This is the lower shell round the sides and tail of a hospital robot, wiped daily; 400 a year. Measure x rearward from the drive axle, y to the right, z from the floor. Six pillars with M5 threads end at z 221, at x -215, 10 and 235, y ±197. The rear casters turn about (305, ±212) and sweep a radius of 101 mm at axle height, z 62.5, and less above it, up to z 125. The front ones, at (-305, ±212), sweep as much and stay in view. Chassis and electronics rise through the middle, within x ±345 and y ±125, or x ±270 and y ±180.

A safety beam looks outward at z 204. One scanner, 94 mm across, hangs down to z 170 at (385, 220). The tail carries two 33 x 17 mm sensors (y -222 and 165, z 150), an M16 switch (-20, 152), an M8 lamp (75, 158) and two M16 sounders (120, 131 and 163). Width limit: 720 mm.

A shell this large, at 400 a year, is vacuum formed from ASA sheet and trimmed on a router. That needs one simple tool, and ASA is tough and wipes clean. Over the tool the sheet's area grows from 0.52 to 0.94 m2, or 1.8 times, so 3 mm sheet would leave 1.7 mm on average. The 3 mm wall drawn here takes 5.5 mm sheet, blown up before the tool rises so that it thins evenly.

The rear casters set the plan. The sides widen toward the tail, to 648 mm overall, and clear the swept circle by about 3 mm. At the front the wall is cut away below z 164, with a 30 mm radius, to leave those casters free.

The beam sets the section. The outer wall stops at a ledge at z 189, 15 mm under it. The outer 55 mm of the ledge falls 3 mm, so liquid runs outward there. The rest, 13 to 40 mm wide along the sides and 23 mm at the tail, is level, and stays wet until it is wiped dry. Further in, an upstand rises to the flange on the pillars. A 102 mm hole gives the scanner 4 mm all round.

Outer walls have 3 degrees of draft and the upstand 5, to release from the tool. The trim also cuts the large opening for the chassis and the holes in the tail.

CAD program (CadQuery, mm):

```python
"""Skirt."""

import math
import cadquery as cq

WALL = 3
DRAFT = 5
SKIRT_Z, SKIRT_X, SKIRT_DRAFT, SKIRT_TIP_X = 60, 459, 3, -325
SKIRT_PLAN = [(-430, -277, 220), (SKIRT_X, -328, 70), (SKIRT_X, 328, 70), (-430, 277, 220)]
LEDGE_Z, LEDGE, FLANGE_Z = 189, (55, 3), 224
UPSTAND_PLAN = [(-355, -215, 150), (374, -215, 110), (374, 215, 110), (-355, 215, 150)]
ARCH_X, ARCH_Z, ARCH_R = -212, 164, 30
WELL = [(348, 127), (275, 183)]  # the opening that the chassis rises through
SONAR_Y, SONAR_Z, SONAR_SLOT = (-222, 165), 150, (34, 18)
TAIL_FITTINGS = {"switch": [(-20, 152)], "lamp": [(75, 158)], "sounder": [(120, 163), (120, 131)]}
TAIL_HOLES, SCANNER_HOLE = {"switch": 16.5, "lamp": 8.5, "sounder": 16.5}, 102
SHELF_Z = 155
SCANNER_X = 385
SCANNER_Y = (233, 220)
PILLAR_X = (-215, 10, 235)
PILLAR_Y = 197
CLEAR = {3: 3.4, 4: 4.5, 5: 5.5, 6: 6.6, 8: 9, 12: 12.5}
SIDES = (-1, 1)  # left, right


def slope(angle):
    return math.tan(math.radians(angle))


def mirrored(points):
    """An outline from its quarter, symmetric in both axes."""
    half = [*points, *[(-x, y) for x, y in points[::-1]]]
    return [*half, *[(x, -y) for x, y in half[::-1]]]


def outline(corners, z, inset):
    """A wire at height z through corners (x, y, radius)."""
    wire = cq.Wire.makePolygon([cq.Vector(x, y, z) for x, y, _ in corners], close=True)
    for x, y, radius in corners:
        corner = min(wire.Vertices(), key=lambda v: math.dist(v.toTuple(), (x, y, z)))
        wire = wire.fillet2D(radius, [corner])
    return wire.offset2D(-inset)[0]


def drafted(plan, z0, z1, skin, draft, base):
    """A drafted wall that passes through plan at the height base, taken skin under its outside."""
    inset = skin / math.cos(math.radians(draft)) + (z0 - base) * slope(draft)
    return (
        cq.Workplane(origin=(0, 0, z0))
        .add(outline(plan, z0, inset))
        .toPending()
        .extrude(z1 - z0, taper=draft)
    )


def at_height(z):
    """A filter for the level edges at height z."""
    return lambda e: all(abs(p.z - z) < 0.1 for p in (e.startPoint(), e.endPoint()))


PILLARS = [(x, side * PILLAR_Y) for side in SIDES for x in PILLAR_X]


def skirt_form(skin):
    fall = LEDGE[1] / LEDGE[0]
    top = LEDGE_Z - skin
    run, drop = LEDGE[0] - 0.9 * skin, LEDGE[1] - 0.9 * skin * fall
    form = drafted(SKIRT_PLAN, SKIRT_Z - 20, top, skin, SKIRT_DRAFT, SKIRT_Z)

    # the chamfer runs on round the rim; its first length lies on the edge's first face
    rim = form.faces(">Z").edges(">X")
    first = rim.val().ancestors(form.val(), "Face").Faces()[0]
    lengths = (run, drop) if first.normalAt().z > 0.99 else (drop, run)
    form = rim.chamfer(*lengths)
    form = form.edges().filter(at_height(top - drop)).fillet(8 - skin)

    form = form.union(drafted(UPSTAND_PLAN, LEDGE_Z - 10, FLANGE_Z - skin, skin, DRAFT, LEDGE_Z))
    form = form.faces(">Z").edges().fillet(9 - skin)
    ledge = form.faces("|Z").faces(">Z[-2]").val()
    return form.newObject(ledge.innerWires()[0].Edges()).fillet(3 + skin)


def well():
    return (
        cq.Workplane(origin=(0, 0, SHELF_Z))
        .polyline(mirrored(WELL))
        .close()
        .extrude(100)
        .edges("|Z")
        .fillet(12)
    )


def wheel_arch():
    return (
        cq.Workplane(origin=(-500, 0, 0))
        .box(ARCH_X + 500, 800, ARCH_Z, centered=(False, True, False))
        .edges(">X and >Z")
        .fillet(ARCH_R)
    )


skirt = skirt_form(0).cut(skirt_form(WALL)).cut(wheel_arch())
skirt = skirt.intersect(
    cq.Workplane(origin=(SKIRT_TIP_X, 0, SKIRT_Z)).box(1000, 1000, 200, centered=(False, True, False))
)
skirt = skirt.cut(well())

flange = cq.Workplane(origin=(0, 0, FLANGE_Z))
skirt = skirt.cut(flange.center(SCANNER_X, SCANNER_Y[1]).circle(SCANNER_HOLE / 2).extrude(-50))
skirt = skirt.cut(
    cq.Workplane(origin=(0, 0, FLANGE_Z)).pushPoints(PILLARS).circle(CLEAR[5] / 2).extrude(-5)
)

skirt = skirt.cut(
    cq.Workplane("YZ", origin=(SKIRT_X, 0, SONAR_Z))
    .pushPoints([(y, 0) for y in SONAR_Y])
    .slot2D(*SONAR_SLOT, 90)
    .extrude(-15)
)

# the skirt's tail, y across and up the slope
tail = cq.Plane(origin=(SKIRT_X, 0, SKIRT_Z), xDir=(0, 1, 0), normal=(1, 0, slope(SKIRT_DRAFT)))
for kind, hole in TAIL_HOLES.items():
    places = [(y, (z - SKIRT_Z) / math.cos(math.radians(SKIRT_DRAFT))) for y, z in TAIL_FITTINGS[kind]]
    skirt = skirt.cut(cq.Workplane(tail).pushPoints(places).circle(hole / 2).extrude(-8))

result = skirt
```
